This wall closes a boat's centre hull between the battery bay and the petrol tank's bay, and no vapour or bilge water may pass it. Taking the inside of the keel as zero height, the hull is flat to 118 mm off centre, rises at 13 degrees to a chine 850 mm out and 169 mm up, and flares to 926 mm at its rim, 786 mm up. A 10 mm thick angle lines each rim, reaching in to 864 mm and 80 mm down the side. Small raised beds for stringers end 440 and 700 mm off centre. On the tank's side the stringers are bonded to the wall up to 734 mm, and the 12 mm sole that lies on them is bonded across it. The wall's forward face carries a switch panel on two M6 screws, 192 mm either side of centre and 666 mm up, and a bilge pump on two M5, 45 and 105 mm to starboard and 173 mm up. Either bay may flood to the rim. Twelve are made a year.

Tightness comes first, so this is one uncut panel with no limber hole: the two sides drain to separate pumps. It is routed with a 6 mm cutter from 10 mm phenolic laminate, since a laser would char the edge that is to be bonded, and its outline follows the hull so that a bonding fillet can seal the whole edge. The upper corners are notched round the rim angles, with the notches' inner corners filed square, and the foot is relieved 3 mm past the stringers' beds so that it doesn't ride on them.

Flooding to the rim with sea water gives 7.9 kPa at the foot. Taking the mean, 4.0 kPa, on the largest free panel, about 870 × 750 mm between stringers, the bending stress is near 8 MPa.

The four screw holes are drilled and tapped in the laminate itself. Ten millimetres gives the M6 ten turns, enough for a light panel and a pump. A bare thread would let petrol vapour creep round it into the battery bay, so all four screws must be bedded in a petrol-resistant sealant that is safe on the plastic of panel and pump. Through-bolts would need nuts on the tank's side, out of reach once the tank is in.

The model, in CadQuery:

```python
"""Tank bulkhead, the foremost of the tank bay's three.
It lies flat: x is to port, y is up with the inside of the keel at 414, and the forward face is at z = 10."""

from math import cos, radians, tan
import cadquery as cq

HULL_WALL = 14
PANEL = 10
JOINT_Z = 1200
HULL_HALF = 940
FLARE = 7
KEEL_Z, PAD_HALF, DEADRISE = 400, 120, 13
FOOT_X, CLAMP_DEPTH = 864, 80  # how far off centre the rim angle's inner edge lies, and how far down the side the angle reaches
STRINGER_XS = (440, 700)
BED = 12
SWITCH_Z = 1080
PUMP_X = 75


def slope(angle):
    return tan(radians(angle))


def pm(size):
    return (size, -size)


KNUCKLE = PAD_HALF - HULL_WALL * slope(DEADRISE / 2)


def bottom_z(x):
    return KEEL_Z + HULL_WALL + max(abs(x) - KNUCKLE, 0) * slope(DEADRISE)


def inside_flank(z, inset=0):
    return HULL_HALF - (HULL_WALL + inset) / cos(radians(FLARE)) - (JOINT_Z - z) * slope(FLARE)


PUMP_Z = KEEL_Z + HULL_WALL + 8
PUMP_SCREW_D, PANEL_SCREW_D = 5, 6

# The bottom laminate has a level bed under each stringer
beds = []
for x in STRINGER_XS:
    edge = x - BED - 3
    beds += [(edge, bottom_z(edge)), (edge, bottom_z(x)), (x, bottom_z(x))]

# where the bottom meets the side
chine_x = KNUCKLE + (inside_flank(KEEL_Z + HULL_WALL) - KNUCKLE) / (1 - slope(DEADRISE) * slope(FLARE))

# the port edge from the keel up, stepped in at the top for the rim angle
port = [
    (KNUCKLE, KEEL_Z + HULL_WALL),
    *beds,
    (chine_x, bottom_z(chine_x)),
    *((inside_flank(JOINT_Z - CLAMP_DEPTH, t), JOINT_Z - CLAMP_DEPTH) for t in (0, PANEL)),
    (inside_flank(JOINT_Z - PANEL, PANEL), JOINT_Z - PANEL),
    (FOOT_X, JOINT_Z - PANEL),
    (FOOT_X, JOINT_Z),
]
starboard = [(-x, y) for x, y in reversed(port)]

bulkhead = (
    cq.Workplane("XY")
    .polyline(port + starboard)
    .close()
    .extrude(PANEL)
    # switch panel screws
    .pushPoints([(x, SWITCH_Z) for x in pm(192)])
    .circle(PANEL_SCREW_D / 2)
    .cutThruAll()
    # pump screws
    .pushPoints([(-PUMP_X + x, PUMP_Z + 165) for x in pm(30)])
    .circle(PUMP_SCREW_D / 2)
    .cutThruAll()
)

result = bulkhead
```
